Datum for heights: the top of the thrust washer on which this gear runs.
- Job: takes the motor's drive in a small servo and passes it to the pinion fixed in its centre.
- Motor pinion: 14 teeth, module 0.15, 25°, shift +0.2, axis 4.125 away, height -0.75 to 0.65.
- Centre pinion: its 10-tooth stub of module 0.2, 25°, shift +0.35, enters from above. Its tips are ground to suit each batch of these wheels, to Ø2.01 for a hole of Ø2.00. The stub is 1.0 long and its shoulder stands at 1.0.
- Room: a Ø7.2 pocket, floor at -0.1. From height 0.75 up, another gear comes within 2.25 of the axis.
- Load: 17 mN m at stall on a full battery (8.4 V); about 8,200 rpm running free at 7.4 V.
- Greased, dusty surroundings.
- 5,000 a year.

Two things compete for height here. The gear overhead leaves only 0.75 for a wide rim, but the pinion's stub needs its full 1.0 of grip. So the rim is 0.5 thick, 0.25 below that gear, and a Ø3 hub rises to 1.0 in the middle.

The centres and the motor pinion give 41 teeth with a shift of -0.2, Ø6.39 over the tips. At stall they carry 17 / 3.075 = 5.5 N, so 0.5 of width is enough.

The hole has the outline of the stub's teeth, cut off at Ø2.0. The stub's tips are 0.01 tight in it, and the tooth shape carries the torque. A small countersink at the underside leaves a ring round the stub's end.

Teeth and splined hole come finished from metal injection moulding in 16MnCr5. The wheel is then case-hardened, and one face is ground.

CAD program (build123d, mm):

```python
"""First wheel. The rim is thin, to pass under the gear overhead; the hub on top gives the pinion's stub its grip."""

import math
from collections import namedtuple
from build123d import *

LEAD_IN = 0.15
Teeth = namedtuple("Teeth", "module count shift addendum dedendum thinned")
PRESSURE_ANGLE = 25  # as on the motor pinion and the stub
SLOW_THINNED, FAST_THINNED = 0.005, 0.015  # a mesh's backlash is the sum of its two gears': 0.03 at the motor, 0.02 in the others
WHEEL_1_TEETH = Teeth(0.15, 41, -0.2, 1, 1.1, FAST_THINNED)
PINION_TEETH = Teeth(0.2, 10, 0.35, 0.8, 1.2, SLOW_THINNED)


def tip_d(teeth):
    return teeth.module * (teeth.count + 2 * teeth.addendum + 2 * teeth.shift)


Stub = namedtuple("Stub", "teeth d long pilot press")
PINION_STUB = Stub(PINION_TEETH, 2, 1, 1.75, 0.01)
STUB_SINK = 0.12
WHEEL_1_HUB_D = 3
WHEEL_1_WIDE = 0.5
TOOTH_BREAK = 0.08


def polar(radius, angle):
    return radius * math.cos(angle), radius * math.sin(angle)


def toothed(teeth):
    """The outline of a spur gear, with a tooth on +x. Each root is one arc, tangent to both flanks."""
    alpha, pitch = math.radians(PRESSURE_ANGLE), teeth.module * teeth.count / 2
    tip, base = tip_d(teeth) / 2, pitch * math.cos(alpha)
    root = tip - (teeth.addendum + teeth.dedendum) * teeth.module
    thick = teeth.module * (math.pi / 2 + 2 * teeth.shift * math.tan(alpha)) - teeth.thinned
    step, at_base = 2 * math.pi / teeth.count, thick / (2 * pitch) + math.tan(alpha) - alpha

    def flank(roll, middle, side):
        """A point of the involute; roll is the angle of thread unwound from the base circle."""
        return polar(base * math.hypot(1, roll), middle + side * (at_base - roll + math.atan(roll)))

    def root_circle(roll):
        """How far out the centre lies, and the radius, of the circle that touches both flanks of a gap at this roll."""
        angle = step / 2 - at_base + roll
        return base / math.cos(angle), base * (math.tan(angle) - roll)

    last = math.sqrt((tip / base) ** 2 - 1)
    low, first = 0, last
    while first - low > 1e-9:
        centre, radius = root_circle(roll := (low + first) / 2)
        low, first = (roll, first) if centre - radius < root else (low, roll)

    edges = []
    for middle in (k * step for k in range(teeth.count)):
        edges += [Edge.make_spline([flank(first + (last - first) * k / 4, middle, side) for k in range(5)]) for side in (-1, 1)]
        edges.append(Edge.make_three_point_arc(flank(last, middle, -1), polar(tip, middle), flank(last, middle, 1)))
        edges.append(Edge.make_three_point_arc(flank(first, middle, 1), polar(root, middle + step / 2), flank(first, middle + step, -1)))
    face = Face(Wire.combine(edges)[0])
    return face if face.normal_at().Z > 0 else -face


def turned(profile, mode=Mode.ADD):
    """Revolves a profile of (diameter, z) about z."""
    with BuildSketch(Plane.XZ, mode=Mode.PRIVATE) as section:
        Polygon(*[(d / 2, z) for d, z in profile], align=None)
    revolve(Plane.XZ * section.sketch_local, Axis.Z, mode=mode)


def prism(face, z0, z1, mode=Mode.ADD):
    extrude(Pos(0, 0, z0) * face, z1 - z0, dir=(0, 0, 1), mode=mode)


def sink(x, y, d, z, up, size=LEAD_IN):
    """A 45 degree lead-in on a hole whose mouth at z looks up (1) or down (-1)."""
    with Locations(Location((x, y, z - up * size / 2), (90 - 90 * up, 0, 0))):
        Cone(d / 2, d / 2 + size, size, mode=Mode.SUBTRACT)


def gaps(teeth, z0, z1):
    """Cuts the tooth gaps from z0 to z1."""
    rim = Face(Wire.make_circle(tip_d(teeth) / 2 + 0.5)) - toothed(teeth)
    prism(rim, z0, z1, Mode.SUBTRACT)


def rim_profile(d, wide):
    """A gear blank's rim with both edges broken."""
    return [(d - 2 * TOOTH_BREAK, 0), (d, TOOTH_BREAK), (d, wide - TOOTH_BREAK), (d - 2 * TOOTH_BREAK, wide)]


def gear_blank(teeth, profile):
    """A solid gear with this outside."""
    z0, z1 = profile[0][1], profile[-1][1]
    with BuildPart(mode=Mode.PRIVATE) as gear:
        turned([(0, z0), *profile, (0, z1)])
        gaps(teeth, z0, z1)
    return gear.part


def splined_hole(stub, z0, z1):
    """Takes a pinion's stub, which ends at z1; the roots stand clear."""
    with BuildSketch(mode=Mode.PRIVATE) as hole:
        add(toothed(stub.teeth))
        Circle(stub.d / 2, mode=Mode.INTERSECT)
        Circle(stub.pilot / 2)
    prism(hole.sketch, min(z0, z1), max(z0, z1), Mode.SUBTRACT)
    sink(0, 0, stub.d, z1, math.copysign(1, z1 - z0), STUB_SINK)


with BuildPart() as gear:
    hub = [(WHEEL_1_HUB_D, WHEEL_1_WIDE), (WHEEL_1_HUB_D, PINION_STUB.long)]
    add(gear_blank(WHEEL_1_TEETH, rim_profile(tip_d(WHEEL_1_TEETH), WHEEL_1_WIDE) + hub))
    splined_hole(PINION_STUB, PINION_STUB.long, 0)

result = gear.part
```
